Backs a copper busbar inside an adapter's plastic hook, and sets the hook for either of two bar thicknesses.

- Datum: the front face of the hook's claw, a wall 2 mm thick. The bar's front face lies 11.85 in front of it. The bar is 5 or 10 thick and must be backed without play in both cases.
- Behind the claw wall is a slot 4.5 wide, open below and to the rear. Ledges on both sides face up, 9.35 above the claw's lower edge, with 5.7 of width above them.
- The hook is 8.4 wide. From 12.5 behind the datum, its heel hangs 2 below the claw's lower edge on both sides of the slot. Nothing may reach more than 17 behind the datum.
- Load: 50 N rearwards from the bar, 2.5 above the claw's lower edge. The bar slides in from below.
- The fitter changes the setting with a screwdriver, and must not need or lose spare pieces.
- 150,000 a year, three per adapter.

One piece has to give two gaps, so it is made to be turned round. Two snap fingers sit 5 mm behind the claw's face. From their centre one pad reaches 11.85 mm and the other 6.85 mm. Whichever faces the bar fills the space to the claw: 6.85 mm for a 5 mm bar, 1.85 mm for a 10 mm bar.

The bar's 50 N thus goes through the pad into the claw, and the fingers only keep the foot from dropping out.

- **Fingers:** 1.2 mm thick, with barbs that catch about 0.5 mm on each ledge. The barbs' faces are ramped so that they let go under a blade, at an estimated 60 N.
- **Sole:** 2 mm thick, 8 mm wide at the middle, with notches for the blade and sloped ends that lead the bar in.
- **Thick pad:** cored to keep the wall even.

It is injection moulded in PA6-GF30 V0, which is stiff under steady pressure. A slide under each barb also forms the pry notch.

The model, in OpenSCAD:

```openscad
// Foot. Its thick pad bears on 5 mm bars; turned round, its thin pad bears on 10 mm bars.
// The origin is midway between the fingers, level with the claw's lower edge and 5 mm behind its front face.
// z points up, and the thick pad points to -y.

$fn = 96;

WALL = 2;
RIB = 1.5;
DRAFT = 0.5;
PLAY = 0.2;
SNUG = 0.1;
BACK = 34;
SLIDE_PLAY = 0.25;
SNAP_T = 1.2;
BARB = 0.6;
SLIT = 0.8;
BAR_FACE = BACK + 0.15;
BAR_THICKNESSES = [5, 10];
HOOK_W = 8.4;
CLAW_H = 8;
SOLE_T = 2;
CLAW_Y = 46;
SLOT_W = 4.5;
CATCH_H = 9.5;
FOOT_Y = 51;
FOOT_RAMP = 0.35;

thick = FOOT_Y - BAR_FACE - BAR_THICKNESSES[0];
thin = FOOT_Y - BAR_FACE - BAR_THICKNESSES[1];
inner = FOOT_Y - CLAW_Y;
half = SLOT_W / 2 - SLIDE_PLAY;
wide = inner - WALL - PLAY;
tip = CATCH_H + 2.5;
eps = 0.01;

// A block that stands on z = 0 and narrows by the draft towards its top
module pad(x0, x1, y0, y1, h) {
    d = h * tan(DRAFT);
    polyhedron(
        points = [
            [x0, y0, 0], [x1, y0, 0], [x1, y1, 0], [x0, y1, 0],
            [x0 + d, y0 + d, h], [x1 - d, y0 + d, h], [x1 - d, y1 - d, h], [x0 + d, y1 - d, h]
        ],
        faces = [
            [0, 1, 2, 3], [4, 5, 1, 0], [7, 6, 5, 4],
            [5, 6, 2, 1], [6, 7, 3, 2], [7, 4, 0, 3]
        ]
    );
}

// Extrudes a profile drawn in y, z along x, centred
module along_x(width) {
    rotate([90, 0, 90])
        linear_extrude(width, center = true)
            children();
}

module both_sides() {
    children();
    mirror([1, 0, 0]) children();
}

// A barb on the face of a snap arm at x, with its lead-in. With a ramp it lets go again.
module barb(x, root, tip, ramp = 0) {
    polygon([
        [x - BARB, root - ramp],
        [x + BARB, root + ramp],
        [x + BARB, root + ramp + 0.5],
        [x - PLAY, tip],
        [x - BARB, tip]
    ]);
}

// The sole, with a lead-in for the bar under each pad
module sole() {
    along_x(HOOK_W - 2 * PLAY)
        polygon([[-thin, -SOLE_T], [thin - 1, -SOLE_T], [thin, 0], [-thin, 0]]);
    along_x(2 * half)
        polygon([[1 - thick, -SOLE_T], [0, -SOLE_T], [0, 0], [-thick, 0]]);
}

difference() {
    union() {
        sole();

        // Pads, and two snap fingers that let go at about 60 N, by a blade in the sole's notch
        pad(-half, half, -thick, -inner, CLAW_H - PLAY);
        pad(-half, half, inner, thin, CLAW_H - PLAY);
        both_sides() {
            pad(half - SNAP_T, half, -wide, wide, tip);
            rotate([90, 0, 0])
                linear_extrude(2 * (wide - PLAY), center = true)
                    barb(half + SNUG, CATCH_H, tip, FOOT_RAMP);
        }
    }

    // Hollow of the thick pad
    translate([0, 0, CLAW_H])
        mirror([0, 0, 1])
            pad(SNAP_T - half, half - SNAP_T, RIB - thick, -inner - RIB, CLAW_H);

    // Notches for the blade
    both_sides()
        translate([SLOT_W / 2, -WALL, -SLIT])
            cube([HOOK_W, 2 * WALL, SLIT + eps]);
}
```
